- Inner arm of a quarter-turn door latch. It swings behind a fixed edge and holds the door shut.
- Datum: the stud's axis and the door's front face; depths run inward.
- Stud: 6 mm square with R1.2 corners, its shoulder at depth 2.3 mm. Shoulder and riveted end grip the arm out to 4.5 mm from the axis.
- A disc spring with a 10.2 mm bore lies in front of the arm and pushes on it with 220 N.
- Fixed edge: 2 mm sheet at depths 16 to 18 mm. It begins 16 mm from the axis at the middle latch and 14 mm at the end latches.
- Turned 90 degrees, the arm must be clear of that edge.
- It should pull in a door that stands up to 1.5 mm open.
- Load: 50 N a latch from a hand pulling the shut door.
- Indoor. 6,000 a year.

The arm has to get from depth 2.3 mm to behind a sheet at 18 mm, so it is cranked by 15.7 mm. It is blanked from 2 mm DC01, bent on a multi-slide and zinc-plated.

The crank's outer face stands 10.5 mm from the axis, 3.5 mm short of the nearer edge. The toe reaches 23 mm, so it catches 7 mm behind the middle edge and 9 mm behind the end ones. Its last 5 mm are bent back 25 degrees. This ramp's face drops 2.2 mm and draws in a door that isn't quite shut; its corners are rounded. But the arm swings in sideways, so what counts is how far the ramp has dropped where its rounded corner first meets the edge. With corners of 3.2 mm radius and a 4 mm ramp that would be only 1.1 mm at the middle latch and 0.9 mm at the end ones, up to 0.6 mm short of the 1.5 mm. The corners therefore have a radius of only 1 mm, and the ramp is 5 mm long. At the end latches the corner then meets the edge 4.5 mm along the ramp's face, where it has dropped 4.5 × sin 25° = 1.9 mm, and at the middle latch slightly more.

The arm is 14 mm wide, enough to bridge the spring's 10.2 mm bore. Its hub end is round at 7 mm radius and stays well clear of the fixed edge when released.

A pull of 50 N acts 11.5 mm beyond the stud's grip: 575 N·mm on 14 x 2² / 6 = 9.3 mm³ is 62 MPa, which DC01 carries. The 6.1 mm square hole leaves 0.1 mm of play.

CAD program (CadQuery, mm):

```python
"""Latch pawl. Cranked from its hub at z = 0 to the toe that catches behind the frame; the toe's tip is bent back as a ramp, which draws the door in.
z = 0 is the hub's front face, 2.3 mm behind the door's front face, and z points outward: depth = 2.3 - z. The stud's axis is x = y = 0."""

from math import cos, radians, sin, tan
import cadquery as cq

SHEET, THIN = 2, 1.5
JAMB_Y = 14
SEAT_Y = JAMB_Y + SHEET  # depth of the front of the fixed edge's sheet
STUD_SQUARE, SQUARE_R, SQUARE_PLAY = 6, 1.2, 0.1
GRIP = SEAT_Y + SHEET
PAWL_WIDTH, PAWL_CRANK, PAWL_FLAT = 14, 10.5, 18  # the crank's outer face and the end of the flat toe, from the stud's axis
PAWL_BEND, PAWL_TIP, PAWL_TIP_R, PAWL_RAMP = 1.5, 5, 1, 25  # a corner of the tip meets the fixed edge first, so it is kept small and low
SPRING_FITTED = 0.8  # some 220 N, so that only a screwdriver turns the stud
PAWL_SEAT = THIN + SPRING_FITTED

t, m = SHEET, SHEET / 2
toe = PAWL_SEAT - GRIP - m
ramp = radians(PAWL_RAMP)
tip = (PAWL_FLAT + PAWL_TIP * cos(ramp), toe - PAWL_TIP * sin(ramp))
mitre = m * tan(ramp / 2)

# corners of the bent sheet's section (x, z), on its upper and lower side
upper = [(PAWL_CRANK, 0), (PAWL_CRANK, toe + m), (PAWL_FLAT + mitre, toe + m)]
lower = [(PAWL_CRANK - t, -t), (PAWL_CRANK - t, toe - m), (PAWL_FLAT - mitre, toe - m)]
tip_end = [
    (tip[0] + m * sin(ramp), tip[1] + m * cos(ramp)),
    (tip[0] - m * sin(ramp), tip[1] - m * cos(ramp)),
]

pawl = (
    cq.Workplane("XZ", origin=(0, PAWL_WIDTH / 2, 0))
    .polyline([(0, 0)] + upper + tip_end + lower[::-1] + [(0, -t)])
    .close()
    .extrude(PAWL_WIDTH)
)

# bends: inside radius PAWL_BEND, outside one thickness more
inside = [lower[0], upper[1], lower[2]]
outside = [upper[0], lower[1], upper[2]]
for r, corners in ((PAWL_BEND, inside), (PAWL_BEND + t, outside)):
    for x, z in corners:
        pawl = pawl.edges(cq.selectors.NearestToPointSelector((x, 0, z))).fillet(r)

pawl = pawl.faces(">X").edges("not |Y").fillet(PAWL_TIP_R)

hub = (
    cq.Workplane("XY")
    .moveTo(0, PAWL_WIDTH / 2)
    .threePointArc((-PAWL_WIDTH / 2, 0), (0, -PAWL_WIDTH / 2))
    .close()
    .extrude(-t)
)
stud_square = (
    cq.Workplane("XY")
    .rect(STUD_SQUARE + SQUARE_PLAY, STUD_SQUARE + SQUARE_PLAY)
    .extrude(-t)
    .edges("|Z")
    .fillet(SQUARE_R)
)

result = pawl.union(hub).cut(stud_square)
```
